This is the letter key that a typist's finger touches on a notebook computer; each machine has 58 of them, so 11.6 million are needed a year. It sits on a plunger with a top 8 mm square and moves down 2 mm with it. The plunger has a central socket 5.6 mm square and 2.3 mm deep, with a 0.85 mm groove, 3.4 mm long, in its left and right walls, centred 1.6 mm below the top.

Measured down from the plunger's top at rest, a fixed collar 10.4 mm square round the plunger ends at 2 mm, and the keyboard frame's surface lies at 3.3 mm. Neighbouring keys stand 17.7 mm apart sideways and 17 mm front to back, and the closed lid comes to 1.4 mm above the plunger's top.

Eleven million small caps a year call for injection moulding, and ABS takes the wear of fingers and the press fit. The foot is 17.1 x 16.4 mm, which leaves 0.6 mm between neighbours. Above a short upright band the sides slope in by 33 degrees, so a finger finds the middle and does not catch the next key.

The roof is 1 mm thick and rests on the plunger, so the cap stays 0.4 mm under the closed lid. The rim reaches 1.3 mm below the plunger's top. It meets the frame after 2 mm, just as the roof meets the collar.

A stub 5.7 mm square presses into the 5.6 mm socket. Two beads, 0.15 mm proud, snap into the grooves. The stub is hollow, with 1.15 mm walls, which lessens the sink mark on the face. The gate is at the foot of the rear edge.

The part in FreeCAD (millimetres):

```python
"""Key."""

import math

import FreeCAD as App
import Part
from FreeCAD import Vector

SIDES = (1, -1)
PITCH = 17.7
ROW = 17
KEY_GAP = 0.6
CAP_TOP, CAP_ROOF, CAP_FOOT, CAP_SLOPE = 1.1, 0.1, -1.2, 33
SOCKET = 5.6
BEAD, BEADS = 0.8, [(s * (SOCKET / 2 - 0.2), -1.5) for s in SIDES]


def pad(x, y, r, z0, z1, draft=0):
    """A rounded rectangle extruded from z0 up to z1."""
    height = z1 - z0
    inset = height * math.tan(math.radians(draft))
    cx, cy = x / 2 - r, y / 2 - r  # corner centres

    along_x = Part.makePolygon([
        Vector(-x / 2, -cy, z0),
        Vector(x / 2, -cy, z0),
        Vector(x / 2 - inset, -cy, z1),
        Vector(-x / 2 + inset, -cy, z1),
        Vector(-x / 2, -cy, z0),
    ])
    along_y = Part.makePolygon([
        Vector(-cx, -y / 2, z0),
        Vector(-cx, y / 2, z0),
        Vector(-cx, y / 2 - inset, z1),
        Vector(-cx, -y / 2 + inset, z1),
        Vector(-cx, -y / 2, z0),
    ])
    body = Part.Face(along_x).extrude(Vector(0, 2 * cy, 0))
    parts = [Part.Face(along_y).extrude(Vector(2 * cx, 0, 0))]

    # A quarter round for each corner
    if draft:
        corner = Part.makeCone(r, r - inset, height, Vector(0, 0, 0), Vector(0, 0, 1), 90)
    else:
        corner = Part.makeCylinder(r, height, Vector(0, 0, 0), Vector(0, 0, 1), 90)
    for angle, px, py in ((0, cx, cy), (90, -cx, cy), (180, -cx, -cy), (270, cx, -cy)):
        turned = corner.rotated(Vector(0, 0, 0), Vector(0, 0, 1), angle)
        parts.append(turned.translated(Vector(px, py, z0)))
    return body.multiFuse(parts).removeSplitter()


def make_key():
    """The cap's stub is pressed into the plunger, where two beads hold it. The plunger's top is at z = 0.1 (CAP_ROOF)."""
    x, y = PITCH - KEY_GAP, ROW - KEY_GAP
    stub = SOCKET + 0.1
    bore = SOCKET - 2.2
    # Turned so that the seam lies inside the stub's wall
    bead = Part.makeCylinder(BEAD / 2, 3, Vector(0, -1.5, 0), Vector(0, 1, 0))
    bead = bead.rotated(Vector(0, 0, 0), Vector(0, 1, 0), 90)
    beads = [bead.translated(Vector(bx, 0, bz)) for bx, bz in BEADS]

    key = pad(x, y, 1.6, CAP_FOOT, CAP_FOOT + 0.4)
    key = key.fuse(pad(x, y, 1.6, CAP_FOOT + 0.4, CAP_TOP, CAP_SLOPE)).removeSplitter()
    key = key.cut(pad(x - 2.2, y - 2.2, 1.1, CAP_FOOT, CAP_ROOF, 15))
    key = key.fuse(pad(stub, stub, 0.55, -2, CAP_ROOF)).removeSplitter()
    key = key.multiFuse(beads).removeSplitter()
    return key.cut(pad(bore, bore, 0.3, -2, CAP_ROOF)).removeSplitter()


result = make_key()
Part.show(result)
```
